- Job: store oil under line pressure, then push it out by spring, moving an indicator pin as it goes. Heights are from the bore's floor.
- Bore: Ø9, but Ø8.8 in the lowest 0.5 mm. Full size ends at 14.6, where it flares.
- Two oil passages open in the floor, from 3.2 mm either side of the axis outwards. They must stay open when the piston is down.
- Upper stop: a sleeve end, Ø9.6 outside and Ø8 inside, at 15.5. Stroke 7.9 mm.
- Spring: outside Ø7.7, wire 0.9, pressing down with 21 N at rest and 34 N at full stroke.
- Pin: 3 x 30 dowel, m6, its tip at 33.5 when the piston is down.
- Seal: 6.1x1.6 O-ring, NBR, with low drag.
- Up to 30 bar below, which is 191 N; dry above.
- 100,000 a year.

The stop at 15.5 less the 7.9 mm stroke fixes the height of the rear face at 7.6 mm. It is turned from free-cutting brass, with lands, groove and pin hole in one chucking so that they run true.

A Ø5 nose, 1.8 mm high, rests on the floor between the passages and keeps the Ø8.94 front land above the undersized end of the bore. The groove is Ø6.15 and 2.1 wide, which squeezes the ring 11%. At full stroke 1.6 mm of the 2.5 mm rear land is still in the bore.

The pin's foot sits 3.5 mm above the floor, in a blind Ø2.99 hole, so no oil can pass it. About 3.8 mm of press fit lies in the thick part. In the Ø5.4 spigot that centres the spring the hole opens to Ø3.1, so the thin wall there isn't stretched.

The part in build123d (millimetres):

```python
"""Piston. Its nose, at z = 0, rests on the bore's floor and keeps the passages open."""

from build123d import *

LENGTH = 52
EDGE = 0.2
BRIDGE_TO = 27.5
BORE_D = 9
GROOVE_D = 6.15
GROOVE_W = 2.1
CAP = dict(flange=2, height=9, neck=9.6, relief=1.5, grip=6)
PISTON_PLAY, PISTON_L, NOSE_D, NOSE_L, FRONT_LAND = 0.06, 7.6, 5, 1.8, 1.2
SPRING_SPIGOT_D, SPRING_SPIGOT_L = 5.4, 3
PIN_D, PIN_L, PIN_PRESS = 3, 30, 0.01  # dowel ISO 2338 m6, pressed in to length against the press's stop
PIN_START_D, PIN_SPARE, PIN_PILOT_D, PIN_PILOT_L = 3.1, 0.5, 2.8, 0.6  # the thin spigot only starts the pin
PIN_Y = LENGTH + CAP["height"] - PIN_L


def turned(outline):
    """The solid of an outline of (diameter, z), turned about z."""
    with BuildPart() as solid:
        with BuildSketch(Plane.XZ):
            Polygon(*[(d / 2, z) for d, z in outline], align=None)
        revolve(axis=Axis.Z)
    return solid.part


land, top = BORE_D - PISTON_PLAY, PISTON_L + SPRING_SPIGOT_L
groove, reamed = NOSE_L + FRONT_LAND, top - (PIN_Y - BRIDGE_TO) + PIN_SPARE
with BuildPart() as piston:
    add(turned([(0, 0), (NOSE_D, 0), (NOSE_D, NOSE_L), (land, NOSE_L), (land, groove), (GROOVE_D, groove), (GROOVE_D, groove + GROOVE_W),
                (land, groove + GROOVE_W), (land, PISTON_L), (SPRING_SPIGOT_D, PISTON_L), (SPRING_SPIGOT_D, top), (0, top)]))
    rims = piston.edges().filter_by(GeomType.CIRCLE).group_by(Axis.Z)
    chamfer([rims[1].sort_by(SortBy.RADIUS)[-1], *rims[-1]], EDGE)
    with Locations((0, 0, top)):
        CounterBoreHole(PIN_PILOT_D / 2, (PIN_D - PIN_PRESS) / 2, reamed, reamed + PIN_PILOT_L)
        Hole(PIN_START_D / 2, SPRING_SPIGOT_L)

result = piston.part
```
